A thin drive tube in a robot's wrist needs a front end that carries its bevel gear and runs in bearings. Measure backward from the face on which the gear sits. The gear has a 34 mm recess and six M3 screws on 27.5 mm. Two 25 x 47 x 12 mm ball bearings begin at 12 and 50 mm, and a spring pushes them apart. The tube, 19.48 mm outside and 15 mm inside, ends at 65 mm. An 8 mm rod turns inside everything, in an 8 x 16 x 5 mm bearing whose back lies at 9.3 mm. Behind 67 mm the part turns within a 29 mm bore. It takes 0.9 N m at up to 4,800 rpm, in grease; 300 a year.

Torque is small; what matters is that gear, bearings and tube run true to each other. I turn the part from C45 and cut the journals and tube socket in one set-up.

The front is 33.96 mm across to centre the gear, with six M3 threads in its face. Next comes a 30 mm shoulder for the first bearing, then a 25.01 mm journal that grips both inner rings. A groove at 62 mm takes a circlip, which holds the rear bearing against the spring.

The tube presses 30 mm deep into a 19.45 mm socket, about 0.03 mm tight, so no key or weld disturbs it. Round the socket the outside drops to 24.6 mm, 2.2 mm clear of the 29 mm bore.

Inside, a 16.04 mm seat, 9.3 mm deep, takes the rod's bearing, whose outer ring is set with retaining compound, as the seat is 0.04 mm loose. The 14 mm hole behind it leaves 3 mm round the rod.

The part in OpenSCAD (millimetres):

```openscad
// B shaft head. Z runs forward from the robot's elbow axis: the gear's face lies at z = 807, and the brief measures back from there.

$fn = 96;
eps = 0.01;

FOREARM = 750;  // from the elbow axis to the seam of the wrist's roll joint
ROLL_LEG = 72;
PLAY = 0.02;  // on the radius of turned slip fits
TIGHT = 0.008;  // on the diameter of small bearings' seats; a journal is one and a half times that over size
SHIM = 0.3;
PITCH = 0.5;  // M3
B_SHAFT_D = 19.5;  // ground diameter
B_SHAFT_END = 742;
BEVEL_BACK = 19;
RING_BEVEL_BACK = 15;
B_REDUCER_IN_D = 34;
B_REDUCER_IN_PCD = 27.5;

// The point at distance b[2] from b on the way to a.
function toward(b, a) =
    let (v = [a[0] - b[0], a[1] - b[1]])
    [b[0], b[1]] + v / norm(v) * b[2];

// A profile in which each [r, z, c] is broken by a chamfer c.
function chamfered(points) =
    let (n = len(points))
    [for (i = [0 : n - 1])
        let (a = points[(i + n - 1) % n], b = points[i], c = points[(i + 1) % n])
        each (len(b) > 2 ? [toward(b, a), toward(b, c)] : [b])];

// Revolves [r, z] points about Z; a third number is a chamfer.
module spin(profile) {
    rotate_extrude() polygon(chamfered(profile));
}

// A tapped hole, down from the origin.
module tapped(m, thread) {
    d = m - PITCH;
    depth = thread + 3 * PITCH;
    point = d / 2 / tan(70);
    spin([[0, -depth - point], [d / 2, -depth], [d / 2, -thread],
          [m / 2, -thread], [m / 2, eps], [0, eps]]);
}

module groove(d, low, high) {
    spin([[d / 2, low], [d / 2 + 3, low], [d / 2 + 3, high], [d / 2, high]]);
}

// Radius of the shaft that grips its inner ring.
function journal(d) = (d + 1.5 * TIGHT) / 2;

// the outer faces of the two 25 x 47 x 12 bearings, from the roll seam
ROLL_HUB_END = ROLL_LEG - 27;
REAR_BEARING_Z = -5;
APEX = FOREARM + ROLL_LEG;
B_FLANGE = APEX - RING_BEVEL_BACK;
T_JOURNAL = APEX - BEVEL_BACK - SHIM - 5;
B_JOURNALS = [FOREARM + ROLL_HUB_END - 12, FOREARM + REAR_BEARING_Z];
B_SOCKET = B_SHAFT_D / 2 - PLAY - TIGHT / 2;
B_SOCKET_L = 30;
CIRCLIP_GROOVE = [23.9, B_JOURNALS[1] - 1.3, B_JOURNALS[1]];
B_SHAFT_HEAD = [
    [B_SOCKET, B_SHAFT_END - B_SOCKET_L, 0.5],
    [12.3, B_SHAFT_END - B_SOCKET_L, 0.5],
    [12.3, B_JOURNALS[1] - 5],
    [journal(25), B_JOURNALS[1] - 4],
    [journal(25), B_JOURNALS[0] + 12],
    [15, B_JOURNALS[0] + 12],
    [15, B_JOURNALS[0] + 13],
    [B_REDUCER_IN_D / 2 - PLAY, B_JOURNALS[0] + 13],
    [B_REDUCER_IN_D / 2 - PLAY, B_FLANGE, 0.5],
    [8 + PLAY, B_FLANGE, 0.5],
    [8 + PLAY, T_JOURNAL],
    [7, T_JOURNAL],
    [7, B_SHAFT_END],
    [B_SOCKET, B_SHAFT_END]
];

difference() {
    spin(B_SHAFT_HEAD);
    groove(CIRCLIP_GROOVE[0], CIRCLIP_GROOVE[1], CIRCLIP_GROOVE[2]);
    for (k = [0 : 5])
        rotate([0, 0, 60 * k])
            translate([B_REDUCER_IN_PCD / 2, 0, B_FLANGE])
                tapped(3, 6.5);
}
```
